On the right of a pool cleaner's hood we need a soft wing that leads water from the floor to a side inlet, and gives way when it hits a wall or a ladder.

Take the floor as z = 0 and the cleaner's vertical axis as x = y = 0; the right side is −y. The inlet is in the foot, centred at x = 6, z = 32, 40 long and 18 high. Under the wing a pleated disc turns, 425 across; its top is at z = 15 at radius 139 and falls to 6.5 at the rim.

The hood offers a sheath centred at x = 14, 24.2 wide, from z = 52.55 to 56.05, running from y = −56 to −70. Just inside it, at y = −49.4 to −50.3, three teeth hang 1.5 down at x = 7, 14 and 21; each is 1.8 thick. Toward the sheath they slope up, and meet its roof at y = −54.4. The sheath is 28.6 wide outside. Beside it, at x = 33.5, stands a post of the foot, about 2.5 thick, that reaches out to y = −55.5.

Owners fit and replace the wing by hand. Sunlight, chlorine, vinyl liners. We'll make 60,000 a year.

A wing that hits walls and liners should be soft, so I use TPU, moulded in a two-plate tool.

The wing is an arched sheet that stands highest over the inlet and falls toward its front and rear edges. Water is drawn in underneath along this tunnel. It reaches out to about y = −189, inside the disc's rim at 212.5, and stays above the pleats.

The sheet is 2.2 mm thick, which lets it fold on a knock. A bead 5 mm wide and 0.8 mm high round the outer edge, and two ribs of the same height, help it to keep its shape.

A tongue of 24 × 3.4 mm slides into the sheath with 0.1 mm free at each side. Its tip has 2 mm chamfers to find the way in. Three notches, each 3 mm wide, take the hood's teeth. Because the tongue is soft, it bends under the teeth and then springs up round them, so it needs no tool.

CAD program (build123d, mm):

```python
"""Right wing."""

import functools
from build123d import *

FAR = 400
POST_X = 33.5
POST_T = 2.4
LEDGE_Y = 49
WING_ROWS = [(46, [(-72, 6), (-52, 20), (-28, 40), (-4, 55), (22, 59), (50, 47), (72, 27), (82, 13)]),
             (76, [(-72, 12), (-52, 23), (-28, 40), (-4, 54), (22, 58), (50, 47), (71, 28), (80, 14)]),
             (114, [(-70, 16), (-51, 23), (-28, 34), (-3, 46), (23, 52), (46, 45), (63, 30), (71, 16)]),
             (154, [(-61, 16), (-42, 22), (-21, 30), (1, 40), (24, 46), (43, 41), (56, 29), (63, 16)]),
             (200, [(-49, 14), (-32, 20), (-14, 27), (5, 36), (24, 42), (39, 38), (49, 28), (55, 15)])]
WING_PLAN = [(-42, 56), (-61, 68), (-57, 135), (-35, 160), (-20, 190), (50, 185), (71, 80), (62, 56)]
WING_T, WING_BEAD_W, WING_BEAD_H = 2.2, 5, 0.8
WING_RIBS = [[(-7, 81), (-58, 73), (-57, 87), (-7, 83)], [(-13, 99), (-57, 101), (-56, 109), (-13, 101)]]
WING_SLOT = (-4, 74, 5, 4)  # x, y, length, width
WING_FLAT_Z = 56
ROOT_X = 14
ROOT_W = 24
ROOT_T = 3.4
ROOT_TIP_Y = 45
SHEATH_Y, SHEATH_WALL = (56, 70), 2.3
TOOTH_PITCH = 7
TOOTH_T = 2


def through(rows, t):
    """The row at t, from 0 to 1, on the natural cubic spline through evenly stepped rows."""
    n = len(rows) - 1
    k = min(max(int(t * n), 0), n - 1)
    s, row = t * n - k, []
    for v in zip(*rows):
        bend, pivot = [0.0] * (n + 1), [0.0] * (n + 1)
        for i in range(1, n):
            pivot[i] = 1 / (4 - pivot[i - 1])
            bend[i] = (v[i - 1] - 2 * v[i] + v[i + 1] - bend[i - 1]) * pivot[i]
        for i in range(n - 2, 0, -1):
            bend[i] -= pivot[i] * bend[i + 1]
        row.append((1 - s) * v[k] + s * v[k + 1] + ((1 - s) ** 3 - (1 - s)) * bend[k] + (s**3 - s) * bend[k + 1])
    return row


def steps(count, start=0.0, end=1.0):
    return [start + (end - start) * i / (count - 1) for i in range(count)]


def curve(points):
    return Edge.make_spline([Vector(p) for p in points], parameters=list(range(len(points))))


def below(surface, inset, along=26, across=17):
    """All that lies under surface(s, t), after this has been moved inward by inset."""

    def point(s, t):
        normal = (surface(s + 1e-4, t) - surface(s - 1e-4, t)).cross(surface(s, t + 1e-4) - surface(s, t - 1e-4)).normalized()
        return surface(s, t) - normal * (inset if normal.Z > 0 else -inset)

    skin = Shell.make_loft([Wire([curve([point(s, t) for t in steps(across)])]) for s in steps(along)])
    return Solid.extrude(skin.face(), (0, 0, -FAR))


def outline(*parts):
    """A face bounded by points joined with lines; a list among them is a smooth run."""
    edges, runs = [], [p if isinstance(p, list) else [p] for p in parts]
    for run, following in zip(runs, runs[1:] + runs[:1]):
        if len(run) > 1:
            edges.append(Edge.make_spline([Vector(p) for p in run]))
        if (Vector(run[-1]) - Vector(following[0])).length > 1e-6:
            edges.append(Edge.make_line(run[-1], following[0]))
    face = Face(Wire(edges))
    return face if face.normal_at().Z > 0 else -face


def box(x0, x1, y0, y1, z0, z1):
    return Solid.make_box(abs(x1 - x0), abs(y1 - y0), abs(z1 - z0), Plane((min(x0, x1), min(y0, y1), min(z0, z1))))


ROOT_Z = WING_FLAT_Z - ROOT_T
TEETH_X = [ROOT_X + k * TOOTH_PITCH for k in (-1, 0, 1)]


def wing_surface(s, t):
    y, *flat = through([(y, *(v for p in row for v in p)) for y, row in WING_ROWS], s)
    x, z = through(list(zip(flat[::2], flat[1::2])), t)
    return Vector(x, y, z)


@functools.cache
def under_wing(inset):
    return below(wing_surface, inset, 9, 22)


def wing_plan(inset):
    with BuildSketch() as plan:
        Polygon(*WING_PLAN[::-1], align=None)
        fillet(plan.vertices().sort_by_distance((*WING_PLAN[3], 0))[0], 25)
        fillet([plan.vertices().sort_by_distance((*WING_PLAN[i], 0))[0] for i in (2, 4, 6)], 12)
        fillet([plan.vertices().sort_by_distance((*WING_PLAN[i], 0))[0] for i in (1, 5)], 6)
        if inset:
            offset(amount=-inset, kind=Kind.INTERSECTION)
    return plan.face()


def make_left_wing():
    with BuildSketch() as field:  # lies lower than the bead and the two ribs
        add(wing_plan(WING_BEAD_W))
        with Locations((10, 55)):
            Rectangle(160, 26)
        for rib in WING_RIBS:
            add(outline(*rib), mode=Mode.SUBTRACT)
    with BuildPart() as wing:
        extrude(wing_plan(0), amount=80, dir=(0, 0, 1))
        add(under_wing(-WING_BEAD_H), mode=Mode.INTERSECT)
        add(Solid.extrude(field.face(), (0, 0, 90)) - under_wing(0), mode=Mode.SUBTRACT)
        add(under_wing(WING_T) & box(-FAR, FAR, 0, FAR, -FAR, ROOT_Z), mode=Mode.SUBTRACT)
        add(box(-FAR, FAR, 0, FAR, WING_FLAT_Z, FAR), mode=Mode.SUBTRACT)  # the flat on its crown
        add(box(ROOT_X - ROOT_W / 2 - SHEATH_WALL - 1, POST_X + POST_T + 1, 0, SHEATH_Y[1] + 0.1, 0, FAR), mode=Mode.SUBTRACT)
        with BuildSketch(Plane.XY.offset(ROOT_Z)) as tongue:
            with Locations((ROOT_X, ROOT_TIP_Y)):
                Rectangle(ROOT_W, SHEATH_Y[1] + 1 - ROOT_TIP_Y, align=(Align.CENTER, Align.MIN))
            chamfer(tongue.vertices().group_by(Axis.Y)[0], 2)
            with Locations(*[(x, LEDGE_Y + 0.3) for x in TEETH_X]):
                Rectangle(TOOTH_T + 1, SHEATH_Y[0] - LEDGE_Y - 1.3, align=(Align.CENTER, Align.MIN), mode=Mode.SUBTRACT)
        extrude(amount=ROOT_T)
        with Locations((*WING_SLOT[:2], 40)):
            Box(*WING_SLOT[2:], 60, mode=Mode.SUBTRACT)
    return wing.part


with BuildPart() as wing:
    add(make_left_wing())
    mirror(about=Plane.XZ, mode=Mode.REPLACE)

result = wing.part
```
